- Surround that lies between an emergency stop button and the painted side panel of an indoor robot.
- Datum: the button's axis, with the panel's face as zero height.
- The button has a 16 mm threaded body, a 21 mm collar that clamps the surround, and a 30 mm head whose underside is 8 mm above the collar's seat.
- Room on the panel: 19 mm to one side, where another switch sits; 21 mm to the other, where a cover begins; 29 mm above.
- Clamped by the button's own nut, and pressed by hand. 300 a year.

With 19 mm free on the tight side, a square of 34 mm fits and leaves 2 mm to the next switch. It also shows 2 mm beyond the 30 mm head all round.

The plate is 1.5 mm thick, so it takes little of the button's thread. Its hole is 16.3 mm and slips over the body. The 21 mm collar bears on a ring a little over 2 mm wide, enough for a part that is only clamped.

A ledge 2.5 mm wide runs along the top edge and stands 5 mm off the panel. The head's underside is at 9.5 mm, so 4.5 mm stay free for the stroke.

At 300 a year a mould for so small a piece doesn't pay. It is printed flat in PA12 powder.

The finish is yellow. This plate is the background of a red emergency stop, which ISO 13850 wants yellow, and a black one would be lost on the black panel. So the powder is white, as grey would dull the colour, and the printed plate is dyed yellow.

CAD program (CadQuery, mm):

```python
"""Stop bezel, printed in white PA12 and dyed yellow: the background of an emergency stop."""

import cadquery as cq

BEZEL_HALF = 17
BEZEL_T = 1.5
BEZEL_LEDGE = 5

plate = (
    cq.Workplane("XY")
    .rect(2 * BEZEL_HALF, 2 * BEZEL_HALF)
    .extrude(BEZEL_T)
    .edges("|Z")
    .fillet(1)
)

ledge = (
    cq.Workplane("XY")
    .center(0, BEZEL_HALF - 2.5 / 2)
    .rect(2 * BEZEL_HALF, 2.5)
    .extrude(BEZEL_LEDGE)
    .edges("|Z")
    .fillet(1)
)

bore = cq.Workplane("XY").circle(16.3 / 2).extrude(BEZEL_T)

result = plate.union(ledge).cut(bore)
```
